- A hollow robot joint needs its output angle read behind the motor. This part carries it there and keeps the wires off the spinning motor shaft.
- Datum: the output flange's face, z = 0, positive toward the rear.
- Output flange: 25 mm pilot bore, 10 mm deep; four M3 threads on 34 mm at 45°. In front of the face, a space 100 mm across and 19 mm deep.
- Oil seal: 24 mm lip at z = 11 to 16, turning at up to 3,300 rpm.
- Motor shaft and gear hub: 26 mm bore from z = 19.5 to 151, not to be touched.
- Encoder ring: 23 mm bore, z = 152 to 157, held by an M2 set screw. Run-out there 0.05 mm at most.
- Plastic liner: 20.48 mm across, pressed 12 mm into the rear end. Rubber grommet for a 20 mm bore in front.
- Fixed circuit board at z = 159.
- Grease at the front, none allowed past the seal.
- 400 a year.

Run-out at the far end decides the form. A tube held only by its pilot could tilt, so a 42 × 3 mm flange is screwed against the output's face and sets the tube square. Flange face, 24.98 mm pilot, seal track and ring seat are ground in one holding. I expect about 0.04 mm at the ring, still to be tested.

The lip rubs at π × 0.024 × 55 = 4.1 m/s. C45 is turned, induction hardened at the track and ground.

A 24 mm outside leaves 1 mm to the motor shaft, and a 20 mm bore leaves 2 mm of wall. At z = 152 the outside steps down to 22.98 mm, which gives the encoder ring a shoulder. The flange lets the shaft in only from the front, so the seal's lip has to pass this sharp 0.5 mm step, which can cut it and let grease past. Every shaft is therefore fitted with a greased acetal cap over the step: 23 mm inside to sit on the ring's seat, 24.1 mm across as far as the shaft's end, and narrowing from there to 21 mm over another 10 mm. It clears the 26 mm bore by 0.95 mm all round, and is pulled off at the rear before the encoder ring goes on. The last 13 mm of bore open to 20.4 mm, so the liner presses in with 0.08 mm of interference. Overall length is 160 mm.

The model, in CadQuery:

```python
"""Large inner shaft. The output flange's face, z = 0 in the brief, lies at z = -98 here; z is positive toward the rear in both."""

import cadquery as cq

LINER_STEP = 0.4
SHAFT_FLANGE_T = 3
GROUND_PLAY = 0.02
tube, brake_h = (24, 20), 23
front, collar, spline_h, roller_h, brim, plate, stator_h = 96, 9, 18, 26, 4, 6, 45
CLEARANCE = {3: 3.4}

# z runs along the joint's axis from the neck's centre line toward the cap
z_shoulder = -front - 1  # where the next link stops on the output flange
z_spline = z_shoulder + collar
z_roller = z_spline + spline_h
z_brim = z_roller + roller_h
z_adapter = z_brim + brim
z_casing = z_adapter + plate
z_stator = z_casing + 3
z_wall = z_stator + stator_h + 2
z_brake = z_wall + 10
z_rings = z_brake + brake_h + 1


def inner_shaft():
    """It brings the output's angle back to the encoder and keeps the wires off the motor shaft.

    Its flange is screwed to the output flange's face, which sets it square; the shaft's own flange face, the pilot, the seal's track and the ring's seat are ground in one holding.
    A tapered cap covers the sharp step at the ring's seat while the shaft is pushed through the seal."""
    (d, bore), web = tube, z_spline - 10
    seat, pilot, ring_seat = bore + LINER_STEP, d + 1 - GROUND_PLAY, d - 1 - GROUND_PLAY
    profile = [(bore, web - SHAFT_FLANGE_T), (d + 18, web - SHAFT_FLANGE_T), (d + 18, web), (pilot, web), (pilot, z_spline - 1), (d, z_spline),
               (d, z_rings + 4), (ring_seat, z_rings + 4), (ring_seat, z_rings + 9), (seat, z_rings + 9), (seat, z_rings - 4), (bore, z_rings - 5)]
    shaft = (
        cq.Workplane("XZ")
        .polyline([(diameter / 2, z) for diameter, z in profile])
        .close()
        .revolve(360, (0, 0, 0), (0, 1, 0))
    )
    shaft = shaft.faces("<Z").edges(cq.selectors.RadiusNthSelector(0)).chamfer(0.5)
    shaft = shaft.edges(cq.selectors.RadiusNthSelector(-1)).chamfer(0.3)
    shaft = shaft.faces(">Z").edges().chamfer(0.2)

    screw_holes = (
        cq.Workplane("XY", origin=(0, 0, web - SHAFT_FLANGE_T))
        .polarArray((d + 10) / 2, 45, 360, 4)
        .circle(CLEARANCE[3] / 2)
        .extrude(SHAFT_FLANGE_T)
    )
    return shaft.cut(screw_holes)


result = inner_shaft()
```
